The turret turns on a robot's base and carries its arm. Datum: turning axis and floor; x points forward.

- Underneath: a reducer case with a flange 520 mm across, its top at 340 mm height, 24 M12 screws on a 490 mm circle and a 454 mm pilot.
- Shoulder axis: horizontal, at x = 315, height 810. Two reducers enter from outside, with their flanges seated at ±250 mm from the middle. Each has a 280 mm pilot and sixteen M12 on a 304 mm circle, and gives 11 kN m at peak. They must be coaxial.
- Arm and crank, 380 mm wide together, swing between them and need end stops. A keeper plate on the crank's pin, 480 mm from the shoulder axis, stands out to 194 mm from the middle on the link's side.
- An upright motor, flange 180 mm, stands 172.5 mm from the turning axis and drives a gear above the reducer.
- A link pulling 8 kN pivots at x = -104, height 1,033, outside one reducer seat.
- Cables rise through the middle.
- The turn ends where a 40 mm dog, pressed 53 mm deep into the underside at x = 322, meets a stop on the base with up to 100 kN. At zero a 10 mm pin drops through at x = -275.
- Wet glaze dust; 200 a year.

Two shoulder drives facing each other ask for a fork: two cheeks on a round skirt. I cast it in ductile iron, on its side, with cores between the cheeks and under the skirt.

The cheeks are 49 mm thick and stand 394 mm apart, 7 mm clear of arm and crank on each side. The keeper plate on the crank's pin passes the inside of the horn with only 197 - 194 = 3 mm, so that cast face is gauged before the crank goes in. At peak torque each M12 carries 11/0.152/16 = 4.5 kN, which friction under a well-tightened screw holds. The two 280 mm seats are bored in line, since arm and crank share that axis.

Under the skirt, a stepped room takes reducer and gears. Its roof carries the motor's pad and a smaller pad for the cable tube. One cheek runs up and back into a horn for the link's pin.

A bracket between the cheeks carries a pad for each end of the arm's travel. A web 24 mm thick and 220 mm wide ties its back to the deck, because the rear stop pushes it forward. Two ledges inside one cheek stop the crank.

The part in CadQuery (millimetres):

```python
"""Turret."""

import math
import cadquery as cq

FLIP = cq.Location((0, 0, 0), (1, 0, 0), 180)
SIDE_VIEW = cq.Location((0, 0, 0), (1, 0, 0), 90)


def pos(x, y, z=0):
    return cq.Location((x, y, z))


def spin(angle):
    return cq.Location((0, 0, 0), (0, 0, 1), angle)


def polar(centre, radius, angle):
    return centre[0] + radius * math.cos(math.radians(angle)), centre[1] + radius * math.sin(math.radians(angle))


def ring(place, count, circle, start=0):
    """Places evenly spaced on a bolt circle."""
    return [place * pos(*polar((0, 0), circle / 2, start + 360 * k / count)) for k in range(count)]


def faces(point, side):
    """The near and the far face of a pivot in the side view, each looking outward."""
    return [SIDE_VIEW * pos(*point, side), SIDE_VIEW * pos(*point, -side) * FLIP]


def on_rim(place, radius, angle):
    """A place on the rim of a round, looking outward."""
    return place * spin(angle) * cq.Location((radius, 0, 0), (0, 1, 0), 90)


SHOULDER = (315, 810)
REAR_LEG, REAR_LEG_ANGLE = 475, 152
FOREARM_LIMITS = (-115, 20)
HORN = polar(SHOULDER, REAR_LEG, REAR_LEG_ANGLE)
DRAFT = 1.2
STOCK = 3
LEAD_IN = 0.8
CLAMP_HOLE = 6.6
STEP_LEAD_IN = 0.5
PITCH = {6: 1, 10: 1.5, 12: 1.75}
EDGE_BREAK, RIM_BREAK = 0.5, 1  # chamfers on the cut edges that a hand meets; wider where the cut runs out in a cast or flame-cut face

MOTOR_FLANGE, MOTOR_PILOT, MOTOR_CIRCLE = 180, 114.3, 200
TURRET_REDUCER_FLANGE, TURRET_REDUCER_FLANGE_AT, TURRET_REDUCER_PILOT, TURRET_REDUCER_BOLTS = 520, 90, 454, (24, 490)
ARM_REDUCER_PILOT, ARM_REDUCER_BOLTS = 280, (16, 304)
STAGE_MODULE, STAGE_PINION, STAGE_WHEEL = 2.5, 26, 112
TURRET_MOTOR_OFFSET = STAGE_MODULE * (STAGE_PINION + STAGE_WHEEL) / 2
PIN_SPIGOT = (32, 12)
PIN_SCREW = 16
PIN_STEPS = [(PIN_SPIGOT[0], PIN_SPIGOT[1] + 1)]
CLIP_SCREW_X = 24

TURRET_REDUCER_Z = 250
STOP_R, STOP_DOG = 322, (40, 80, 53)  # the dog's diameter, length, and depth in the turret
ZERO_PIN = 10
ZERO_PIN_X = -275
SKIRT = [(290, 305), (290, 332), (246, 396), (243, 458)]
GEAR_ROOM_R, GEAR_ROOM_TOP, TURRET_MOTOR_Z, TURRET_MOTOR_ANGLE, TUBE_PAD_Z = 222, 438, 480, 145, 462
CHEEK_IN, CHEEK_OUT, CHEEK_FACE, CHEEK_HUB_R, HORN_R = 197, 246, 250, 171, 50
NEAR_CHEEK = [(-62, 365, 20), (235, 435, 90), (*SHOULDER, 164), (12, 1034, -60), (*HORN, HORN_R), (-262, 800, -150)]
FAR_CHEEK = [(-20, 365, 20), (235, 435, 90), (*SHOULDER, 164)]
CHEEK_WINDOW = [(-36, 836, 12), (-30, 562, 16), (118, 836, 12)]
CABLE_HOLE_AT, CABLE_HOLE, CABLE_HOLE_DRAFT = (184, 476), (50, 72, 14), 2
APRON = [(110, 361, 12), (235, 436, 86), (342, 500, 12), (235, 436, -62)]
BUFFER_FACE, BUFFER_ANGLE, BACK_BUFFER_ANGLE = (429, 590), 42, 148  # the bracket has a pad for the arm's front lug, and one on its back for the heel
BUFFER_SCREWS = (-55, 55)
BRACKET_LOW, BRACKET_TOP = (polar(polar(BUFFER_FACE, -8, BUFFER_ANGLE), way * 30, BUFFER_ANGLE + 90) for way in (-1, 1))
BUFFER_BRACKET = [(*polar(polar(BRACKET_TOP, -8, BACK_BUFFER_ANGLE), 214, BACK_BUFFER_ANGLE + 90), 16), (*BRACKET_LOW, 8), (*BRACKET_TOP, 8)]
BACK_BUFFER_FACE = polar(polar(BRACKET_TOP, 8, BACK_BUFFER_ANGLE), 45, BACK_BUFFER_ANGLE + 90)
BUFFER_BRACKET_WIDE = 280
BRACKET_TIE, BRACKET_TIE_SIDE = [(170, 430, 12), (376, 536, 12)], 110  # the heel bends the bracket forward, so a web ties its back to the deck
ZERO_TAB = [(-346, 315, 10), (-250, 315, 10), (-225, 395, 14)]
STOP_BOSS, STOP_BOSS_SIDE = [(250, 311, 6), (352, 311, 6), (352, 364, 6), (290, 390, 6)], 42
TURRET_MOTOR = spin(TURRET_MOTOR_ANGLE) * pos(TURRET_MOTOR_OFFSET, 0, TURRET_MOTOR_Z)
CHEEK_FACES = faces(SHOULDER, CHEEK_FACE)
HORN_FACE = SIDE_VIEW * pos(*HORN, CHEEK_FACE)
CASE_Z = TURRET_REDUCER_Z + TURRET_REDUCER_FLANGE_AT
CASE_FACE = pos(0, 0, CASE_Z) * FLIP
TUBE_SCREWS = (4, 122)
CHEEK_CLIP_AT = (112, 612)
CHEEK_CLIP_SCREWS = [clip * pos(way * CLIP_SCREW_X, 0) for clip in faces(CHEEK_CLIP_AT, CHEEK_OUT) for way in (-1, 1)]
DECK_CLIP_AT = (150, -125)  # toward the turret's motor and beside it
DECK_CLIP = spin(TURRET_MOTOR_ANGLE) * pos(*DECK_CLIP_AT, SKIRT[-1][1]) * spin(-90)
BUFFER_PLACES = [cq.Location(cq.Plane((x, 0, z), (0, 1, 0), (math.cos(math.radians(angle)), 0, math.sin(math.radians(angle)))))
                 for (x, z), angle in ((BUFFER_FACE, BUFFER_ANGLE), (BACK_BUFFER_FACE, BACK_BUFFER_ANGLE))]
CRANK_HUB_R, CRANK_FLANK_ANGLE, CRANK_LUG_ANGLE, CRANK_OVERRUN = 138, 88, 220, 1  # from the crank's line: the way that its flank looks, and the way that its lug points
CRANK_BUFFER_HIGH, CRANK_BUFFER_SIDE, FLANK_BUFFER_AT, LUG_BUFFER_AT = 24, 167, 390, 250
STOP_LEDGE, STOP_LEDGE_SIDE = (30, 152, 6), 128  # thickness, length and corner
CRANK_STOPS = [SIDE_VIEW * pos(*SHOULDER) * spin(180 + angle) * pos(face + CRANK_BUFFER_HIGH, along)
               for angle, face, along in ((FOREARM_LIMITS[1] + CRANK_OVERRUN + CRANK_FLANK_ANGLE, CRANK_HUB_R, -FLANK_BUFFER_AT),
                                          (FOREARM_LIMITS[0] - CRANK_OVERRUN + CRANK_LUG_ANGLE - 90, 0, LUG_BUFFER_AT))]
CRANK_BUFFERS = [on_rim(stop * pos(0, 0, CRANK_BUFFER_SIDE), 0, 180) * spin(90) for stop in CRANK_STOPS]
TURRET_PORT = pos(120, -120, SKIRT[-1][1])

# the (diameter, depth) steps bored in the machined faces, and the radii of the cast rims whose edges are broken
REDUCER_STEPS = [(TURRET_REDUCER_FLANGE + 6, 35), (TURRET_REDUCER_PILOT, 66)]
MOTOR_STEPS = [(MOTOR_PILOT, 6), (80, TURRET_MOTOR_Z - GEAR_ROOM_TOP + 1)]
TUBE_PAD, TUBE_STEPS, TUBE_RIM = pos(0, 0, TUBE_PAD_Z), [(106, TUBE_PAD_Z - GEAR_ROOM_TOP + 1)], 70
CHEEK_STEPS, CHEEK_RIM = [(ARM_REDUCER_PILOT, CHEEK_FACE - CHEEK_IN + 3)], CHEEK_HUB_R - 2
HORN_RIM = 38
TOOLING_BOSS = (36, 22, 7, 50, 432)  # length, width, corner and place on the far cheek; it ends level with the skirt's rim
LEG_ROOT = (16, 14, SHOULDER[1] + CHEEK_HUB_R + 1)  # length, width and top of what stays of a cast-on leg


def chain(circles):
    """For each circle of a counter-clockwise chain, where the outline arrives on it, a point on the way, and where it leaves."""
    normals = [math.atan2(b[1] - a[1], b[0] - a[0]) - math.acos((a[2] - b[2]) / math.dist(a[:2], b[:2])) for a, b in zip(circles, circles[1:] + circles[:1])]
    arcs = []
    for (x, y, r), arrive, leave in zip(circles, normals[-1:] + normals, normals):
        turn = (leave - arrive) % math.tau if r > 0 else -((arrive - leave) % math.tau)
        arcs.append([(x + r * math.cos(a), y + r * math.sin(a)) for a in (arrive, arrive + turn / 2, leave)])
    return arcs


def outline(circles, height):
    """A closed wire of arcs and their tangents."""
    arcs = chain(circles)
    wire = cq.Workplane("XY", origin=(0, 0, height)).moveTo(*arcs[0][0])
    for arc, following in zip(arcs, arcs[1:]):
        wire = wire.threePointArc(arc[1], arc[2]).lineTo(*following[0])
    return wire.threePointArc(arcs[-1][1], arcs[-1][2]).close()


def oblong(length, width, corner, x=0, y=0):
    return [(x + sx * (length / 2 - corner), y + sy * (width / 2 - corner), corner) for sx, sy in ((-1, -1), (1, -1), (1, 1), (-1, 1))]


def slab(circles, low, high, parting, edge=0, draft=DRAFT, place=SIDE_VIEW):
    """An outline raised from low to high, with draft away from the parting and rounded edges."""
    ends = [end for end in (low, high) if end != parting]
    halves = [outline(circles, parting).extrude(end - parting, taper=draft) for end in ends]
    part = halves[0]
    for half in halves[1:]:
        part = part.union(half)
    if edge:
        rims = " or ".join("<Z" if end == low else ">Z" for end in ends)
        part = part.faces(rims).edges().fillet(edge)
    return cq.Workplane(obj=part.val().moved(place))


def turned(profile):
    """A solid of revolution about z, from (radius, z) corners."""
    return cq.Workplane("XZ").polyline(profile).close().revolve(360, (0, 0, 0), (0, 1, 0))


def cut_at(part, places, tool):
    """Cuts a tool from the part at each of the places."""
    return part.cut(cq.Workplane().newObject([tool.val().moved(p) for p in places]))


def drill(part, places, *profile):
    """Cuts holes of a profile of (radius, z) corners."""
    return cut_at(part, places, turned([(0, 1), *profile, (0, profile[-1][1])]))


def plain(part, places, d, depth):
    return drill(part, places, (d / 2, 1), (d / 2, -depth))


def tapped(part, places, d, depth):
    """Threaded holes, with the core drilled deeper than the thread."""
    core, drilled = round(d - PITCH[d], 1), depth + math.ceil(2 * PITCH[d])
    return drill(part, places, (d / 2, 1), (d / 2, -depth), (core / 2, -depth), (core / 2, -drilled))


def reamed(part, places, d, depth):
    r = d / 2
    return drill(part, places, (r + 0.5, 1), (r + 0.5, 0), (r, -0.5), (r, -depth))


def machine(part, place, steps, face=0, rim=0):
    """Faces, bores and chamfers a seat."""
    profile = [(face / 2, STOCK + 2), (face / 2, 0)] if face else [(steps[0][0] / 2 + LEAD_IN, 1)]
    top = 0
    for k, (d, depth) in enumerate(steps):
        # the last of several steps is only a passage
        lead = LEAD_IN if k == 0 else STEP_LEAD_IN * (k < len(steps) - 1)
        profile.append((d / 2 + lead, -top))
        if lead:
            profile.append((d / 2, -top - lead))
        profile.append((d / 2, -depth))
        top = depth
    part = cut_at(part, [place], turned([(0, profile[0][1]), *profile, (0, -top)]))
    if rim:
        part = cut_at(part, [place], turned([(rim - 2 * RIM_BREAK, RIM_BREAK), (rim + RIM_BREAK, RIM_BREAK), (rim + RIM_BREAK, -2 * RIM_BREAK)]))
    return part


def boss(place, radius, depth):
    """A round boss with machining stock, which reaches depth below the place."""
    high = depth + STOCK
    cone = cq.Solid.makeCone(radius + high * math.tan(math.radians(2)), radius, high)
    return cq.Workplane(obj=cone.moved(place * pos(0, 0, -depth)))


def blend(part, feature, radius):
    """Adds a feature and rounds the inside corners that it makes."""
    joined = part.union(feature)
    edges = cq.Compound.makeCompound(joined.edges().vals())
    corners = edges.cut(*part.edges().vals(), *feature.edges().vals())
    return joined.newObject(corners.Edges()).fillet(radius)


def cored(part, place, steps):
    """Cuts the cored hole of a seat: its smallest step, less stock, with draft."""
    radius, depth = steps[-1][0] / 2 - STOCK, steps[-1][1]
    return cut_at(part, [place], turned([(0, STOCK + 1), (radius, STOCK + 1), (radius - 1, -depth - STOCK - 1), (0, -depth - STOCK - 1)]))


def turret_room():
    """The reducer's and gears' room under the turret, as cast."""
    bottom, seat = SKIRT[0][1], CASE_Z - STOCK
    rim, pilot = REDUCER_STEPS[0][0] / 2 - STOCK, TURRET_REDUCER_PILOT / 2 - STOCK
    return turned([(0, bottom - 1), (rim, bottom - 1), (rim, seat), (pilot, seat), (GEAR_ROOM_R, GEAR_ROOM_TOP - 10), (GEAR_ROOM_R - 10, GEAR_ROOM_TOP), (0, GEAR_ROOM_TOP)])


def turret_casting():
    turret = turned([(0, SKIRT[0][1]), *SKIRT, (0, SKIRT[-1][1])])
    turret = turret.edges("%CIRCLE and (not <Z)").fillet(10)
    turret = turret.union(slab(NEAR_CHEEK, CHEEK_IN, CHEEK_OUT, CHEEK_IN, 7))
    turret = turret.union(slab(FAR_CHEEK, -CHEEK_OUT, -CHEEK_IN, -CHEEK_IN, 7))
    turret = turret.cut(slab(CHEEK_WINDOW, CHEEK_IN - 1, CHEEK_OUT + 1, CHEEK_OUT + 1, draft=2))
    for place in CHEEK_FACES:
        turret = turret.union(boss(place, CHEEK_RIM, CHEEK_FACE - CHEEK_IN + 2))
        turret = cored(turret, place, CHEEK_STEPS)
    turret = blend(turret, boss(HORN_FACE, HORN_RIM, 10), 2.5)
    turret = blend(turret, slab(oblong(*TOOLING_BOSS), -SKIRT[0][0], 1 - CHEEK_OUT, 1 - CHEEK_OUT), 4)
    turret = blend(turret, slab(APRON, -CHEEK_IN - 5, CHEEK_IN + 5, 0, draft=0), 2.5)
    turret = blend(turret, slab(BUFFER_BRACKET, -BUFFER_BRACKET_WIDE / 2, BUFFER_BRACKET_WIDE / 2, 0, 5, 0), 8)
    turret = blend(turret, slab(BRACKET_TIE, -BRACKET_TIE_SIDE, BRACKET_TIE_SIDE, 0, 5, 0), 8)
    for stop in CRANK_STOPS:
        turret = blend(turret, slab(oblong(*STOP_LEDGE, STOP_LEDGE[0] / 2), STOP_LEDGE_SIDE, CHEEK_IN + 5, CHEEK_IN + 5, 4, 0, stop), 2.5)
    turret = turret.union(slab(ZERO_TAB, -30, 30, 0, 5, 0))
    turret = turret.union(slab(STOP_BOSS, -STOP_BOSS_SIDE, STOP_BOSS_SIDE, 0, 4, 0))
    for way in (1, -1):
        low, high = sorted((way * (CHEEK_IN - 1), way * (CHEEK_OUT + 1)))
        turret = turret.cut(slab(oblong(*CABLE_HOLE, *CABLE_HOLE_AT), low, high, way * (CHEEK_OUT + 1), draft=CABLE_HOLE_DRAFT))
    motor_pad = slab(oblong(MOTOR_FLANGE + 4, MOTOR_FLANGE + 4, 28), -62, STOCK, -20, 0, 2, TURRET_MOTOR)
    turret = blend(turret, motor_pad, 5)
    turret = blend(turret, boss(TUBE_PAD, TUBE_RIM, 8), 3)
    turret = turret.cut(turret_room())
    turret = cored(turret, TURRET_MOTOR, MOTOR_STEPS)
    return cored(turret, TUBE_PAD, TUBE_STEPS)


turret = turret_casting()

# machined seats
turret = machine(turret, pos(0, 0, SKIRT[0][1]) * FLIP, REDUCER_STEPS)
turret = machine(turret, pos(STOP_R, 0, SKIRT[0][1]) * FLIP, [(STOP_DOG[0], STOP_DOG[2])])
turret = machine(turret, TURRET_MOTOR, MOTOR_STEPS, 240)
turret = machine(turret, TUBE_PAD, TUBE_STEPS, 146, TUBE_RIM)
for place in CHEEK_FACES:
    turret = machine(turret, place, CHEEK_STEPS, 346, CHEEK_RIM)
turret = machine(turret, HORN_FACE, PIN_STEPS, 86, HORN_RIM)

motor_seat = turret.faces("|Z").filter(lambda f: abs(f.Center().z - TURRET_MOTOR_Z) < 1).val()
turret = turret.newObject(motor_seat.outerWire().Edges()).chamfer(EDGE_BREAK)

leg_root = cq.Workplane("XY", origin=(SHOULDER[0], -CHEEK_IN - LEG_ROOT[1] / 2, LEG_ROOT[2] - 4)).box(*LEG_ROOT[:2], 4, centered=(True, True, False))
turret = turret.union(leg_root)

# clamping holes, by which the casting is screwed down for milling
turret = plain(turret, [pos(*polar((0, 0), 277, a), 354) for a in (-150, -75, 75, 150)], CLAMP_HOLE, 54)
# reducer case
turret = tapped(turret, ring(CASE_FACE, *TURRET_REDUCER_BOLTS, 7.5), 12, 23)
# motor
turret = tapped(turret, ring(TURRET_MOTOR, 4, MOTOR_CIRCLE, 45), 12, 24)
# tube flange
turret = tapped(turret, ring(TUBE_PAD, *TUBE_SCREWS, 10), 6, 14)
# arm reducers
turret = tapped(turret, [h for p in CHEEK_FACES for h in ring(p, *ARM_REDUCER_BOLTS)], 12, 26)
# cable clips
turret = tapped(turret, [*CHEEK_CLIP_SCREWS, DECK_CLIP * pos(CLIP_SCREW_X, 0)], 6, 13)
# grease outlet
turret = plain(turret, [TURRET_PORT], 10, 24)
# zero pin
turret = reamed(turret, [pos(ZERO_PIN_X, 0, SKIRT[0][1]) * FLIP], ZERO_PIN, 84)
# mastering gauge: lower arm upright, forearm level
turret = reamed(turret, [on_rim(p, CHEEK_HUB_R - 0.5, 0) for p in faces(SHOULDER, CHEEK_IN + 10)], 8, 10)
# threads for M20 hoist rings, which come off once the robot stands
turret = plain(turret, faces((150, 700), CHEEK_OUT), 20, CHEEK_OUT - CHEEK_IN + 6)
# buffers
turret = tapped(turret, [p * pos(x, 0) for p in BUFFER_PLACES + CRANK_BUFFERS for x in BUFFER_SCREWS], 10, 18)
# pin screw
turret = plain(turret, [HORN_FACE], PIN_SCREW, 58)

result = turret
```
